Two D cells lie side by side under the hinged lid of a toy's battery box, held endways by spring contacts. When the toy is carried or knocked over, they must not jump out of those contacts. Something under the lid's roof has to press them down.

Measured from the middle of the roof's inner face:
- The cells are 34.2 mm in diameter at most, and 32.3 mm at least. They rest on a fixed floor. Their axes run lengthwise, at 16.65 mm to one side and 17.65 mm to the other.
- Their highest lines are 7.35 mm below the roof with the largest cells, and 9.25 mm with the smallest.
- The roof is flat over 37 x 59 mm, then curves down.
- Four folded metal tabs, 0.3 mm thick, lie on the roof within 9.7 mm of the middle.
- The lid is closed by hand, so the pressure must be light.

Quantity: 50,000 a year.

Light pressure over a gap that varies with the cells calls for something soft, so this is a pad of soft open-cell foam, die cut from sheet and glued to the roof.

The smallest cells settle its thickness. A pad of 8 mm would touch no cell under 33.55 mm in diameter, and would end 1.25 mm above the smallest, which could then jump out. At 10 mm thick, it is squeezed by 0.75 mm on the smallest cells and 2.65 mm on the largest, where about 4 kPa over some 1,000 mm² makes 4 N, still light for a hand.

The width is settled from both sides. The pad must reach the farther cell's highest line, 17.65 mm out, and stay on the flat of the roof, which ends at 18.5 mm. At 36 mm wide it does both. Its length of 50 mm bears on most of each cell and keeps clear of the roof's curved ends.

A 22 mm hole in the middle passes round the folded tabs with 1.3 mm to spare, so the pad glues down flat. The hole takes nothing from the two lines where the cells touch.

CAD program (OpenSCAD, mm):

```openscad
// Cell pad.
// Glued under the lid's roof, to press the cells down between their contacts.
// z = 0 is the pad's lower face, and z = PAD_T lies on the roof; y runs along the cells.

$fn = 96;

// soft open-cell foam, thick enough to press on the smallest cells
PAD_W = 36;
PAD_L = 50;
PAD_T = 10;
PAD_HOLE = 22;
PAD_R = 3;  // corner radius

module rounded_rectangle(w, l, r) {
    offset(r) square([w - 2 * r, l - 2 * r], center = true);
}

module pad_blank() {
    difference() {
        rounded_rectangle(PAD_W, PAD_L, PAD_R);
        circle(d = PAD_HOLE);
    }
}

linear_extrude(PAD_T) pad_blank();
```
